Two gripper fingers, each 10 mm thick, slide sideways in this block on 3 mm balls, four to a row. It sits on the front face of the gripper's body, which has M3 threads at ±18.25 mm across and ±10 mm up from the centre, and 3 mm dowels standing out 3.5 mm at ±10 mm on the vertical centre line. The ball rows run 6.5 mm ahead of that face and 5.45 mm above and below centre, between 5 and 22 mm out on each side; the fingers' backs run 3.5 mm ahead of it. Two levers, 4 mm thick, reach through from the body at ±13.25 mm and swing up to 4.7 mm each way where they pass. Each finger loads its balls with up to 155 N sideways and a twist of 1.8 N·m about its line of travel, two million cycles a year, greased. The room is 56 mm wide, 28 mm high and 15 mm deep, and 300 blocks are made a year.

Small balls under 155 N need hard tracks, while the threads' clearance holes and windows are easier to cut soft. So the block is milled from 16MnCr5, case-hardened to 60 HRC, then ground on its seat, its sides and its raceways.

It is a channel section, 50 × 27 × 11.5 mm. The channel is 11.8 mm wide, 0.9 mm clear of the finger on each side, and a 3.2 mm web closes its back. The raceways run from end to end so that a grinding wheel can pass through. Their flanks, 1.6 mm in radius, form a gothic arch, which holds each ball against loads in both directions. A small relief at the crown holds grease and clears the wheel's tip.

Two 11.5 × 6 mm windows in the web pass the levers with about 1 mm to spare above, below and at the ends, and 0.4 mm at the rounded corners. One dowel gets a round hole, the other a slot. The M3 heads sink into the front face. A fine groove runs along each outer side.

CAD program (build123d, mm):

```python
"""Guide block."""

import math
from collections import namedtuple
from build123d import *

Thread = namedtuple("Thread", "d pitch core clear")  # ISO metric coarse: tap drill and clearance hole
M3 = Thread(3, 0.5, 2.5, 3.4)
DRILL_POINT = 140
MOUTH = 0.3  # lead-in at threads and fitting holes
DOWEL_REAMED = 4.9
DOWEL_SLIP = 3.03
REAM_STOCK, REAM_ROOM = 0.2, 0.6  # a dowel hole is drilled so much smaller and deeper
SLOT_PLAY, SLOT_DEEP = 1, 4  # a dowel's slot takes up the error of the pitch
PIVOT_X = 13.25
GUIDE_SCREW_X = 18.25
GUIDE_SCREW_Z = 10
GUIDE_DOWEL_Z = 10
GUIDE_L, GUIDE_H, GUIDE_T = 50, 27, 11.5
CHANNEL_W, WEB_T = 11.8, 3.2
GUIDE_LINE_Y, GUIDE_LINE_W, GUIDE_LINE_DEEP = -5.5, 1, 0.4  # fine groove along the outside
GUIDE_SINK_D, GUIDE_SINK_DEEP = 6, 3.2  # ISO 4762 M3
WINDOW_L, WINDOW_W = 11.5, 6  # the levers pass through the web
BALL_D = 3
RACE_Y = -6.5
RACE_R, CONTACT_ANGLE = 1.6, 45  # gothic arch raceways: each ball bears at four points
RACE_MOUTH = 0.4  # leads the balls in
RELIEF_W, RELIEF_DEEP = 0.6, 0.2  # at the arch's crown, for grease and for the wheel's tip
INSIDE_R = 0.5  # corners of the hardened pieces
FINGER_T = 10
RACE_Z = (FINGER_T + CHANNEL_W) / 4  # the balls' centres
ARCH_Y, ARCH_Z = [(RACE_R - BALL_D / 2) * part(math.radians(CONTACT_ANGLE)) for part in (math.sin, math.cos)]  # a flank's centre, beyond the ball's
DOWN = (Align.CENTER, Align.CENTER, Align.MAX)
X = Vector(1, 0, 0)
Y = Vector(0, 1, 0)
SIDES = (1, -1)


def on(normal, *points):
    """Places on a face that looks along normal."""
    return Locations(*[Plane(point, z_dir=normal).location for point in points])


def point_length(d):
    return d / 2 / math.tan(math.radians(DRILL_POINT / 2))


def bore(d, deep, mouth=0):
    """A flat-bottomed or through hole at the current places, with its lead-in."""
    Cylinder(d / 2, deep, align=DOWN, mode=Mode.SUBTRACT)
    if mouth:
        Cone(d / 2, d / 2 + mouth, mouth, align=DOWN, mode=Mode.SUBTRACT)


def blind_hole(d, deep, mouth=0):
    """A hole that ends in the drill's point."""
    bore(d, deep, mouth)
    with Locations((0, 0, -deep)):
        Cone(0, d / 2, point_length(d), align=DOWN, mode=Mode.SUBTRACT)


def dowel_hole(d, reamed=DOWEL_REAMED):
    """Reamed for the dowel, with the drill's room for air and chips below."""
    bore(d, reamed, MOUTH)
    blind_hole(round(d, 1) - REAM_STOCK, reamed + REAM_ROOM)


def slot_outline(width):
    with BuildSketch() as outline:
        SlotOverall(width + SLOT_PLAY, width)
    return outline.sketch


def hole_and_slot(normal, first, second, d=DOWEL_SLIP, reamed=DOWEL_REAMED, deep=SLOT_DEEP):
    """For two dowels of another piece: a round hole, and a slot that points at it."""
    with on(normal, first):
        dowel_hole(d, reamed)
    face = Plane(second, Vector(second) - Vector(first), normal)
    extrude(face * slot_outline(d), amount=-deep, mode=Mode.SUBTRACT)
    extrude(face.offset(-MOUTH) * slot_outline(d), amount=MOUTH, taper=-45, mode=Mode.SUBTRACT)


def race_section(outward):
    """Both raceways, as (y, z). Their crowns point away from the middle in the guide (1) and towards it in a finger (-1)."""
    with BuildSketch() as section:
        for flank, mode in zip(SIDES, (Mode.ADD, Mode.INTERSECT)):
            with BuildSketch(mode=mode):
                with Locations(*[(RACE_Y - flank * ARCH_Y, side * (RACE_Z - outward * ARCH_Z)) for side in SIDES]):
                    Circle(RACE_R)
        with Locations(*[(RACE_Y, side * (RACE_Z + outward * BALL_D / 2)) for side in SIDES]):
            Rectangle(RELIEF_W, 2 * RELIEF_DEEP)
    return section.sketch


def raceways(outward, *ends):
    """Cuts both raceways right through, with a lead-in for the balls at these ends."""
    extrude(Plane.YZ * race_section(outward), amount=GUIDE_L, both=True, mode=Mode.SUBTRACT)
    for x in ends:
        with on(math.copysign(1, x) * X, *[(x, RACE_Y, side * RACE_Z) for side in SIDES]):
            Cone(0, BALL_D / 2 + RACE_MOUTH, BALL_D / 2 + RACE_MOUTH, align=DOWN, mode=Mode.SUBTRACT)


GUIDE_DOWELS = [(0, 0, side * GUIDE_DOWEL_Z) for side in SIDES]

with BuildPart() as guide:
    Box(GUIDE_L, GUIDE_T, GUIDE_H, align=(Align.CENTER, Align.MAX, Align.CENTER))
    with Locations((0, -WEB_T, 0)):
        Box(GUIDE_L, GUIDE_T, CHANNEL_W, align=(Align.CENTER, Align.MAX, Align.CENTER), mode=Mode.SUBTRACT)
    fillet(guide.edges().filter_by(Axis.X).filter_by_position(Axis.Y, -WEB_T - 0.1, -WEB_T + 0.1), INSIDE_R)
    raceways(1, -GUIDE_L / 2, GUIDE_L / 2)
    with Locations(*[(0, GUIDE_LINE_Y, side * GUIDE_H / 2) for side in SIDES]):
        Box(GUIDE_L, GUIDE_LINE_W, 2 * GUIDE_LINE_DEEP, mode=Mode.SUBTRACT)
    with BuildSketch(Plane.XZ):
        with GridLocations(2 * PIVOT_X, 0, 2, 1):
            SlotOverall(WINDOW_L, WINDOW_W)
    extrude(amount=WEB_T, mode=Mode.SUBTRACT)
    with on(-Y, *[(sx * GUIDE_SCREW_X, -GUIDE_T, sz * GUIDE_SCREW_Z) for sx in SIDES for sz in SIDES]):
        CounterBoreHole(M3.clear / 2, GUIDE_SINK_D / 2, GUIDE_SINK_DEEP, GUIDE_T)
    hole_and_slot(Y, *GUIDE_DOWELS)

result = guide.part
```
